- Carries motor rotor and propeller of an underwater vehicle, through the hull's seals.
- Datum: the rear face of the thrust bearings; x runs aft, in mm.
- Thrust pair, bore 12: -20 to 0. Rotor hub, bore 12: -60 to -20, with a 4 × 4 × 20 key centred at -42. A 1 mm shim and a 6 mm M12 × 1 nut clamp them from the front.
- Radial bearing, bore 12: 32 to 40, fitted from aft.
- PTFE lip seals for Ø12: 47 to 54 and 60 to 67.
- Propeller hub: from 71, driven by a Ø3 cross pin at 74. A washer of 8.4 × 21, 4 thick, at 93 and an M8 nut, 9.2 high, hold it.
- Torque 5 N m at peak; 340 N inward from the sea at 300 m, plus thrust.
- Seawater aft of the seals.
- 12 a year.

The inward push needs a shoulder, so a Ø16 collar runs from 0 to 32 between the bearings. It presses on the thrust pair over 88 mm², at about 4 MPa.

Torque asks little of Ø12: 16 × 5,000 / (π × 12³) = 15 MPa, several times that at the edge of the pin's hole, which 316 still bears. I choose 316 for the sea, but it is soft under PTFE lips, so their land is hard chromed and ground.

The radial bearing has to pass over that land. I make the land Ø11.97 and the bearing's seat Ø12.01, so it slides freely and grips only at the end.

The pin is pressed into a reamed 2.98 mm hole and takes the torque. The M8 nut's washer seats on the shaft's own shoulder at 93, not on the pin. Turning from both ends, then grinding, keeps the seats in line.

CAD program (build123d, mm):

```python
"""Propeller shaft. X runs aft along its axis; the brief's datum lies at x = 332."""

import functools
import math
from collections import namedtuple
from build123d import *

DOWN = (Align.CENTER, Align.CENTER, Align.MAX)
PIN_HOLE = 2.98  # grips an ISO 2338 pin of 3 m6
Drilling = namedtuple("Drilling", "places d depth sink thread pitch length ream through", defaults=(0, 0, 0, 0, False, False))
Slot = namedtuple("Slot", "places length width depth")  # round-ended, along the X of each place and down from it


def radial(x, angle, r=0, side=0):
    """A place at station x whose Z points out from the shaft's axis; the angle counts from -Y over the top."""
    return Pos(x, 0, 0) * Rot(90 - angle, 0, 0) * Pos(0, side, r)


def reamed(places, d, depth, through=False):
    return Drilling(places, d, depth, ream=True, through=through)


def rounds(*steps):
    """A line of (station, radius) from steps of (diameter, from, to)."""
    return [point for d, start, end in steps for point in ((start, d / 2), (end, d / 2))]


EDGE = 0.5
STATOR_X = 272
SHAFT_X, SHAFT_R, SHAFT_END, COLLAR_D = 263, 6, 440, 16
KEY_W = 4
KEY_L = 20
KEY_X = 290
KEY_SEAT = 2.5
BEARING_SEAT_R, SEAL_LAND_R = SHAFT_R + 0.005, SHAFT_R - 0.015  # the radial bearing slips over the seals' land, and is tight on its seat
THRUST_W = 10
THRUST_X = 312
BEARING_W = 8
RADIAL_X = 364
COLLAR_X = THRUST_X + 2 * THRUST_W
PROP_NUT_X = 425
DRIVE_PIN_X = 406
SHAFT_OUTSIDE = [(SHAFT_X, SHAFT_R - 0.8), (SHAFT_X + 0.8, SHAFT_R), (STATOR_X, SHAFT_R), (STATOR_X, 5.3), (STATOR_X + 2, 5.3),
                 *rounds((2 * SEAL_LAND_R, STATOR_X + 2, THRUST_X - 1), (2 * SHAFT_R, THRUST_X - EDGE, COLLAR_X), (COLLAR_D, COLLAR_X, RADIAL_X), (2 * BEARING_SEAT_R, RADIAL_X, RADIAL_X + BEARING_W)),
                 (RADIAL_X + BEARING_W + 1, SEAL_LAND_R), (PROP_NUT_X - 1.5, SEAL_LAND_R), (PROP_NUT_X, SEAL_LAND_R - EDGE),  # the nut's washer seats here, not on the drive pin
                 (PROP_NUT_X, 3.1), (PROP_NUT_X + 2.5, 3.1), (PROP_NUT_X + 2.5, 4), (SHAFT_END - 1, 4), (SHAFT_END, 3)]
SHAFT_HOLES = [reamed([radial(DRIVE_PIN_X, 90, SHAFT_R)], PIN_HOLE, 2 * SHAFT_R + 2, through=True)]
KEY_SLOT = Slot([radial(KEY_X, 90, SHAFT_R)], KEY_L, KEY_W, KEY_SEAT)


def section(outside, inside=(), axis=Axis.X):
    """Half section between two lines of (station, radius); a third figure is the radius of an arc that ends there."""
    inside = inside or [(outside[0][0], 0), (outside[-1][0], 0)]
    points = [*outside, *inside[::-1], outside[0]]
    with BuildSketch(Plane.XY if axis == Axis.X else Plane.ZX) as sketch:
        with BuildLine():
            for a, b in zip(points, points[1:]):
                if len(b) == 3:
                    RadiusArc(a[:2], b[:2], b[2])
                elif a[:2] != b:
                    Line(a[:2], b)
        make_face()
    return sketch.sketch


def turn(outside, inside=(), axis=Axis.X, mode=Mode.ADD):
    revolve(section(outside, inside, axis), axis, mode=mode)


@functools.cache
def drill_body(d, depth, sink, thread, length, through):
    """The room of one hole: thread at its major diameter, countersink, and the drill's point."""
    line = [(-depth - 0.3 * d * (not through), 0 if not through else (thread or d) / 2)]
    if not through:
        line += [(-depth, d / 2)] + [(-length, d / 2), (-length, thread / 2)] * bool(thread)
    if sink:
        line += [((d - sink) / 2, d / 2), (0, sink / 2)]
    with BuildPart() as room:
        turn(line + [(1.5, line[-1][1])], axis=Axis.Z)
    return room.part


def drill(drillings):
    for hole in drillings:
        body = drill_body(hole.d, hole.depth, hole.sink, hole.thread, hole.length, hole.through)
        with Locations(*hole.places):
            add(body, mode=Mode.SUBTRACT)


def spot_face(seats):
    for seat in seats:
        for d, depth in seat.steps:
            with Locations(*seat.places):
                Cylinder(d / 2, depth, align=DOWN, mode=Mode.SUBTRACT)
        if seat.lead:
            (_, floor), (d, _) = seat.steps[:2]
            with Locations(*[place * Pos(0, 0, -floor) for place in seat.places]):
                Cone(d / 2 - seat.lead, d / 2 + seat.lead, 2 * seat.lead * math.sqrt(3), align=DOWN, mode=Mode.SUBTRACT)
        if seat.gland:
            floor = max((depth for _, depth in seat.steps), default=0)
            with BuildSketch(*[Plane(place).offset(-floor) for place in seat.places]) as rings:
                Circle(seat.gland.bore / 2 + seat.gland.width)
                Circle(seat.gland.bore / 2, mode=Mode.SUBTRACT)
            extrude(rings.sketch, -seat.gland.depth, mode=Mode.SUBTRACT)


def mill_slots(slots):
    for slot in slots:
        with BuildSketch(*[Plane(place) for place in slot.places]) as sketch:
            SlotOverall(slot.length, slot.width)
        extrude(sketch.sketch, -slot.depth, mode=Mode.SUBTRACT)


outside = SHAFT_OUTSIDE
inside = ()
seats = ()
holes = SHAFT_HOLES
slots = [KEY_SLOT]
axis = Axis.X

with BuildPart() as piece:
    turn(outside, inside, axis)
    spot_face(seats)
    mill_slots(slots)
    drill(holes)

result = piece.part
```
